In a meter's terminal, an M3 x 0.5 screw stands with its tip on a fixed brass bar and turns without rising. The part wanted rides on its thread and lifts the wire against the bar's underside.

Datum: screw axis and underside of the bar; mm.
- Bar: 3.4 wide, 1.5 thick, running front to back.
- Wire: copper to 4 mm², from the front, through an entry 2.7 wide that reaches 3.6 down.
- Travel: from fully open to shut on the bar. With the part raised, no wire may slip in beneath it.
- Pocket: 6.2 wide, 5.4 front to back, roof at 9.9 above. In front, a slot 2.7 wide reaches 4.3 from the axis.
- Circuit board: 5.9 below; its edge is 2.5 in front of the axis.
- Tightening torque 0.5 N·m.
- Half a million a year, ten to a meter.

At half a million a year, a wrapped strip beats a machined block. The cage is stamped and bent from 1 mm DC01 steel, 5.2 mm long and 6 mm wide. That leaves 4 mm inside for the 3.4 mm bar, and the pocket keeps it from turning.

One sheet would hold only two turns of thread. So the strip's ends overlap above the bar and the outer one folds back: three layers, 3 mm of thread, tapped in one pass. Both side walls thus pull on the screw.

The screw pulls about 0.5 / (0.2 x 0.003) = 830 N. With the wire mid-floor, bending is 830 x 5 / 8 = 520 N·mm on 5.2 x 1² / 6 = 0.87 mm³, or 600 MPa. Soft DC01 would yield, so the cage is case-hardened, then zinc plated and baked. A torque test must confirm it.

A tab 2.3 mm wide hangs from the floor, past the board's edge. With the cage raised, it closes the entry to within 0.2 mm.

CAD program (build123d, mm):

```python
"""Main cage, wide open. The screw's axis is Z, the bar's underside lies at z = BAR_Z, and the wire comes from -Y."""

from types import SimpleNamespace
from build123d import *

ADD = Mode.ADD
CUT = Mode.SUBTRACT
DRAFT = 0.6
PLAY = 0.2
BAR_Z = 20.5
MAIN = SimpleNamespace(pitch=8.5, places=10, hole=5.4, mouth=(5.6, 6.5), thread=3, lead=0.5, shank=13, head=5, head_h=2, slot=0.8, slot_h=0.8, cross=3.2, throat=4.4,
                       sheet=1, width=6, length=5.2, opening=3.6, entry=2.7, bar_w=3.4, bar_t=1.5, pin_w=1.5, reach=5.2, drill=2.3)
AUX = SimpleNamespace(pitch=5.08, places=15, hole=4, mouth=(3.9, 5), thread=2, lead=0.4, shank=12, head=3.4, head_h=1.6, slot=0.5, slot_h=0.8, cross=0, throat=2.8,
                      sheet=0.6, width=3.9, length=5, opening=2.8, entry=1.8, bar_w=2.4, bar_t=1.2, pin_w=1.2, reach=4.7, drill=1.9)
for kind in (MAIN, AUX):
    kind.x = [(k - (kind.places - 1) / 2) * kind.pitch for k in range(kind.places)]
    kind.bar_top, kind.mouth_z = BAR_Z + kind.bar_t, BAR_Z - kind.opening / 2
    kind.cage_top = kind.bar_top + 4.6 * kind.sheet
    kind.lip = kind.bar_top + kind.shank + kind.head_h + PLAY  # keeps the screw captive
    kind.guard_w, kind.guard_end = kind.entry - 2 * PLAY, BAR_Z - 2 * kind.opening + PLAY  # the guard shuts the entry under a raised cage


def pad(z0, z1, size, *places, r=0, taper=DRAFT, on=Plane.XY, mode=ADD):
    """Extrudes a circle (diameter), rectangle (x, y) or polygon at each place from z0 to z1; its draft narrows it on the way."""
    with BuildPart(mode=Mode.PRIVATE) as block:
        with BuildSketch():
            if isinstance(size, list):
                Polygon(*size, align=None)
            elif not isinstance(size, tuple):
                Circle(size / 2)
            elif r:
                RectangleRounded(*size, r)
            else:
                Rectangle(*size)
        extrude(amount=abs(z1 - z0), taper=taper if abs(z1 - z0) > 2 else 0)
    add([on.location * Pos(x, y, z0) * Rot(Y=180 * (z1 < z0)) * block.part for x, y in places or [(0, 0)]], mode=mode)


def cage_path(kind):
    """Corners (x, z) of the middle of a cage's strip, wide open: its ends overlap on top and the outer one is folded back, so the screw goes through three layers."""
    t = kind.sheet
    x, low, inner = (kind.width - t) / 2, BAR_Z - kind.opening - t / 2, kind.bar_top + t / 2
    middle, top = inner + 1.5 * t, kind.cage_top - t / 2
    return [(x - t / 2 - 0.05, inner), (-x, inner), (-x, low), (x, low), (x, middle), (-x, middle), (-x, top), (x + t / 2, top)]


def strip(plane, width, t, radius, *corners):
    """A bent strip of thickness t along corners in the plane, as wide to both sides of it."""
    with BuildSketch(plane) as side:
        with BuildLine() as middle:
            FilletPolyline(*corners, radius=radius)
        trace(middle.line, t)
    extrude(side.sketch, amount=width / 2, both=True)


kind = MAIN

t, path = kind.sheet, cage_path(kind)
front, low = -kind.length / 2 - t, path[2][1]
with BuildPart() as part:
    strip(Plane.XZ, kind.length, t, t, *path)
    strip(Plane.YZ, kind.guard_w, t, t, (0, low), (front, low), (front, kind.guard_end))
    pad(kind.bar_top - t / 2, kind.cage_top, kind.thread, taper=0, mode=CUT)

result = part.part
```
